The housing is the middle of a servo motor's body; it carries the stator and joins both ends. Datum: its front end, on the axis. Angles are seen from the shaft end.
- Length 91.5 mm, between front flange and rear shield.
- Stator stack: 65.14 mm outside, 30.5 to 70.5 mm from the datum. Holds 4 N m up to 120 °C. Its end windings measure 61.6 mm across.
- Flange: spigot 65.96 x 6 mm with O-ring; four M4 screws on a 74 mm circle at 57° and every 90°, 10 mm in; 3 mm dowel at -57°.
- Shield: spigot 63.96 x 3 mm; four M3 screws at radius 35 mm, 28° either side of horizontal, 8 mm in; 3 mm dowel at -62°.
- Rear cover: four M4 screws on a 60 mm square, 7.5 mm in; its 1.5 mm O-ring lies round the shield and seals on the housing's rear face.
- Earth: the wire ends on the shield; housing, flange and cover are earthed through bare metal where they meet.
- M5 mounting bolts with 8.5 mm heads, on the diagonals at radius 45 mm, are tightened from behind the flange.
- Room: 85 mm square. Dust and splashes.
- 1,500 a year.

The long, even section suits a hollow extrusion in aluminium 6063-T6, sawn, faced, bored, drilled and painted. Both end faces and the bore are masked from the paint, which would break the earth path and spoil the fits.

The stack is held by shrinkage alone. Its seat is 65 mm, H7; heated to 180 °C it grows 0.24 mm, so the 65.14 mm stack drops in with 0.10 mm to spare. The bore steps from 66 to 65 to 64 mm: the stack passes the front register and stops on a 0.5 mm shoulder, and the end winding clears the rear bore by 1.2 mm a side. The wall over the stack is 5 mm at the flats.

A 75 mm square would block the mounting bolts, so the front is turned to an 81 mm neck, 0.25 mm clear of the bolt heads. It runs straight for 56 mm and out over another 10 mm. The remaining 25.5 mm keep full corners for the cover screws at 42.4 mm radius. Metal is thinnest, about 1.5 mm, between the M4 flange threads and the neck, and between the M3 shield threads and the rear bore.

CAD program (FreeCAD, mm):

```python
"""Stator housing."""

import math
import FreeCAD as App
import Part
from FreeCAD import Vector

BODY = 75
BODY_CHAMFER = 8
BODY_EDGE_R = 0.5
FLANGE_T = 10.5
HOUSING_L = 91.5
NECK_D, NECK_L, NECK_R = 81, 56, 10
SEAM_BREAK = 0.25
LEAD_IN = 0.5
EDGE_BREAK = 0.3
FLANGE_SCREW_PCD, FLANGE_SCREW_ANGLE = 74, 57
PITCH = {2.5: 0.45, 3: 0.5, 4: 0.7, 5: 0.8}
DRILL_POINT = 140
DOWEL_D = 3
DOWEL_PRESS = 0.02
DOWEL_DRILL = 7
STATOR_OD = 65
SHEET_T = 0.5
SHEETS = 80
STACK_X = -41
STACK_L = SHEETS * SHEET_T
FRONT_BORE_D, REAR_BORE_D = 66, 64  # the housing's registers
SHIELD_SCREW_R, SHIELD_SCREW_ANGLE = 35, 28
COVER_SCREW_PITCH = 60
HOUSING_X = -FLANGE_T
STACK_END_X = STACK_X - STACK_L


def polar(r, angle):
    return r * math.cos(math.radians(angle)), r * math.sin(math.radians(angle))


def four_round(pcd, angle):
    return [polar(pcd / 2, angle + 90 * k) for k in range(4)]


def four_mirrored(x, y):
    return [(x, y), (-x, y), (-x, -y), (x, -y)]


FLANGE_SCREWS = four_round(FLANGE_SCREW_PCD, FLANGE_SCREW_ANGLE)
FRONT_DOWEL = polar(FLANGE_SCREW_PCD / 2, -FLANGE_SCREW_ANGLE)
SHIELD_SCREWS = four_mirrored(*polar(SHIELD_SCREW_R, SHIELD_SCREW_ANGLE))
REAR_DOWEL = polar(SHIELD_SCREW_R, SHIELD_SCREW_ANGLE - 90)
COVER_SCREWS = four_mirrored(COVER_SCREW_PITCH / 2, COVER_SCREW_PITCH / 2)
FLANGE_SCREW_HOLE = (4, 12, 15)
COVER_SCREW_HOLE = (4, 10, 13)
SHIELD_SCREW_HOLE = (3, 10, 12)


def half_section(corners):
    """The face that is revolved about Z."""
    points = [Vector(r, 0, z) for r, z in corners]
    return Part.Face(Part.makePolygon(points + points[:1]))


def revolved(face):
    return face.revolve(Vector(0, 0, 0), Vector(0, 0, 1), 360)


def octagon(half, diagonal):
    """Corners of a square with its corners cut off; both sizes are from the axis to a flat."""
    short = diagonal * math.sqrt(2) - half
    return [(half, -short), (half, short), (short, half), (-short, half), (-half, short), (-half, -short), (-short, -half), (short, -half)]


def rounded_octagon(half, diagonal, radius):
    corners = [Vector(x, y, 0) for x, y in octagon(half, diagonal)]
    turn = math.radians(45) / 2
    arcs = []
    for before, corner, after in zip(corners[-1:] + corners[:-1], corners, corners[1:] + corners[:1]):
        back = (before - corner).normalize()
        ahead = (after - corner).normalize()
        inward = (back + ahead).normalize()
        arcs.append((corner + back * (radius * math.tan(turn)),
                     corner + inward * (radius / math.cos(turn) - radius),
                     corner + ahead * (radius * math.tan(turn))))
    edges = []
    for arc, following in zip(arcs, arcs[1:] + arcs[:1]):
        edges.append(Part.Arc(*arc).toShape())
        edges.append(Part.LineSegment(arc[2], following[0]).toShape())
    return Part.Face(Part.Wire(edges))


BODY_OUTLINE = (BODY / 2, (BODY - BODY_CHAMFER) / math.sqrt(2), BODY_EDGE_R)


def point_length(d):
    return d / 2 / math.tan(math.radians(DRILL_POINT / 2))


def drilled_hole(d, depth):
    """The room of a blind hole, from z = 0 downward."""
    return revolved(half_section([(0, 0), (d / 2, 0), (d / 2, -depth), (0, -depth - point_length(d))]))


def tapped_hole(thread, tap_depth, drill_depth):
    """The room of a blind tapped hole, from z = 0 downward."""
    core = thread - PITCH[thread]
    return revolved(half_section([(0, 0), (thread / 2, 0), (thread / 2, -tap_depth), (core / 2, -tap_depth), (core / 2, -drill_depth),
                                  (0, -drill_depth - point_length(core))]))


def from_front(points):
    """Places for holes that enter the front face."""
    return [App.Placement(Vector(x, y, 0), App.Rotation()) for x, y in points]


def from_behind(points, z):
    """Places for holes that enter a rear face."""
    return [App.Placement(Vector(x, y, z), App.Rotation(Vector(1, 0, 0), 180)) for x, y in points]


def at_places(shape, places):
    return [shape.transformed(place.toMatrix()) for place in places]


ORING_LEAD = (0.4, 1.1)  # 20 degrees
HOUSING_BORE = [(FRONT_BORE_D / 2 + ORING_LEAD[0], 0), (FRONT_BORE_D / 2, -ORING_LEAD[1]), (FRONT_BORE_D / 2, STACK_X - HOUSING_X + 2 * LEAD_IN),
                (STATOR_OD / 2, STACK_X - HOUSING_X), (STATOR_OD / 2, STACK_END_X - HOUSING_X), (REAR_BORE_D / 2, STACK_END_X - HOUSING_X),
                (REAR_BORE_D / 2, -HOUSING_L + EDGE_BREAK), (REAR_BORE_D / 2 + EDGE_BREAK, -HOUSING_L)]

housing = rounded_octagon(*BODY_OUTLINE).extrude(Vector(0, 0, -HOUSING_L))
housing = housing.makeChamfer(SEAM_BREAK, [e for e in housing.Edges if e.CenterOfMass.z < -HOUSING_L + 0.01])

# turned away, so that a key reaches the mounting bolts
neck_r = NECK_D / 2
neck_points = [Vector(neck_r, 0, -NECK_L), Vector(neck_r, 0, 0), Vector(neck_r + 2 * NECK_R, 0, 0),
               Vector(neck_r + 2 * NECK_R, 0, -NECK_L - NECK_R), Vector(neck_r + NECK_R, 0, -NECK_L - NECK_R)]
neck_middle = Vector(neck_r + NECK_R - NECK_R * math.sqrt(0.5), 0, -NECK_L - NECK_R * math.sqrt(0.5))
neck_edges = [Part.LineSegment(a, b).toShape() for a, b in zip(neck_points, neck_points[1:])]
neck_edges.append(Part.Arc(neck_points[-1], neck_middle, neck_points[0]).toShape())
neck = Part.Face(Part.Wire(neck_edges))
housing = housing.cut(revolved(neck))
housing = housing.cut(revolved(half_section([(0, 0), *HOUSING_BORE, (0, -HOUSING_L)])))

holes = at_places(tapped_hole(*FLANGE_SCREW_HOLE), from_front(FLANGE_SCREWS))
holes += at_places(tapped_hole(*COVER_SCREW_HOLE), from_behind(COVER_SCREWS, -HOUSING_L))
holes += at_places(tapped_hole(*SHIELD_SCREW_HOLE), from_behind(SHIELD_SCREWS, -HOUSING_L))
holes += at_places(drilled_hole(DOWEL_D - DOWEL_PRESS, DOWEL_DRILL), from_front([FRONT_DOWEL]) + from_behind([REAR_DOWEL], -HOUSING_L))

result = housing.cut(holes).removeSplitter()
Part.show(result)
```
